- Purpose: keep hair and grit from climbing a rotating brush shaft into its bearing, under a robot vacuum.
- The shaft is an ABS collar, 9.4 across, tapering to about 9.3 at the top, turning at 185 rpm.
- It runs up into a 10.2 hole in a flat ABS ceiling. The flat is 22.7 across.
- Beneath the ceiling, 1.4 away, turns the top face of the brush hub. Nothing may rub on that face.
- The brush drive has only 0.015 N m, nearly all of it needed for sweeping.
- Fitted from below before the brush goes on; the repair desk replaces it when worn.
- Two per robot, 100,000 a year.

With so little torque to spare, the seal may only wipe. Soft felt does that, tolerates a slightly eccentric shaft and catches fine dust that a hard lip would let by.

It is a plain ring, cut on a steel-rule die from self-adhesive sheet, so it needs no mould and no fixing. The bore is 9.3 mm, which grips the tapered collar by less than 0.1 mm. The thickness of 1 mm leaves 0.4 mm above the turning hub.

The outside is 15.9 mm. That gives a glued land nearly 3 mm wide round the 10.2 mm hole and stays well inside the flat of the ceiling. The ring is 3.3 mm wide, enough to handle and peel off.

CAD program (CadQuery, mm):

```python
"""Dust seal. Soft felt, stuck under the chassis; it wipes the hub's collar and keeps hair out"""

import cadquery as cq

COLLAR_D = 9.4
SEAL_T, SEAL_GRIP = 1, 0.1  # the felt ring only wipes the collar

bore = COLLAR_D - SEAL_GRIP
outside = COLLAR_D + 6.5
thickness = SEAL_T

ring = cq.Workplane("XY").circle(outside / 2).circle(bore / 2).extrude(thickness)

result = ring
```
